- Joins the customer's vacuum line to the housing of a bench rotary vane pump. One per pump, 3,000 a year.
- Datum: the housing's flat top. It has a socket 28 mm H7, 6 mm deep, above a 22 mm duct. A 28 × 2 mm O-ring lies round the socket's mouth in a recess 33.4 mm wide and 1.5 mm deep.
- A strainer rim, 27.5 mm wide and 0.5 mm thick, lies on the socket floor and must be held down.
- A clamp slides in sideways. Its slot is 28.7 mm wide where it presses, and beside the slot its top is 9.2 mm above the datum. It presses down at 3.5 mm height with about 1.5 kN, inside a 37 mm wide pocket.
- Upper end: ISO-KF DN 16, facing up: 30 mm outside, recess 17.2 × 2.5 mm, rim 3 mm, back 15°, tube 20 mm. The clamping ring needs 10 mm below the face.
- Face at most 26 mm above the datum.
- Gas: air, inert gas and water vapour, down to 0.002 mbar. Flow resistance costs pumping speed.

The port must seal at both ends and throttle the gas as little as a DN 16 flange allows. It is round throughout, so it is turned from 6061-T6 bar in two chuckings and left bare.

- **Collar, 36 × 3.5 mm:** it spans the 33.4 mm recess and lands on the metal around it. The O-ring is squeezed from 2 to 1.5 mm, or 25%, however hard the clamp pulls.
- **Spigot, 27.9 mm, 5.4 mm long:** it ends 0.1 mm above the strainer's rim. The rim can lift no further than that, and the collar still lands first.
- **Neck, 28 mm up to 9.5 mm:** it fills the clamp's slot past the clamp's top. A 45° cone then narrows it to the 20 mm tube, 10.5 mm below the face, which leaves the clamping ring its room.
- **Bore:** near the ultimate pressure a long narrow tube holds gas back. The bore therefore keeps the duct's 22 mm through the neck, and funnels to 16 mm for only the last 9 mm below the recess. The tube wall there is 2 mm.

The model, in CadQuery:

```python
"""Inlet port."""

from math import radians, tan
import cadquery as cq

SOCKET_D = 28
SOCKET_L = 6
KF16 = (30, 17.2, 20, 24)
COLLAR_D, COLLAR_H, NECK_D, NECK_H = 36, 3.5, 28, 9.5
PORT_BORE = 22
THROAT_D = 16
STRAINER_T = 0.5


def turned(points):
    """A solid about z from (radius, z) points."""
    return cq.Workplane("XZ").polyline(points).close().revolve(360, (0, 0, 0), (0, 1, 0))


def port_outside(outside, recess, tube, high):
    """From the spigot to the flange face: rim 3, back at 15 degrees."""
    spigot, foot, back = SOCKET_D / 2 - 0.05, STRAINER_T + 0.1 - SOCKET_L, high - 3 - (outside - tube) / 2 * tan(radians(15))
    step = [(NECK_D / 2, NECK_H), (tube / 2, NECK_H + (NECK_D - tube) / 2)] if tube < NECK_D else []
    return [(spigot - 0.5, foot), (spigot, foot + 0.5), (spigot, 0), (COLLAR_D / 2, 0), (COLLAR_D / 2, COLLAR_H), (NECK_D / 2, COLLAR_H), *step,
            (tube / 2, back), (outside / 2, high - 3), (outside / 2, high)]


FUNNEL = [(PORT_BORE / 2, NECK_H), (THROAT_D / 2, NECK_H + (PORT_BORE - THROAT_D) / 2)]  # the inlet widens where its tube meets the neck
size = KF16
throat = THROAT_D
funnel = FUNNEL

outside, recess, tube, high = size
profile = port_outside(*size)

result = turned([(PORT_BORE / 2, profile[0][1]), *profile, (recess / 2, high), (recess / 2, high - 2.5), (throat / 2, high - 2.5), *funnel[::-1]])
```
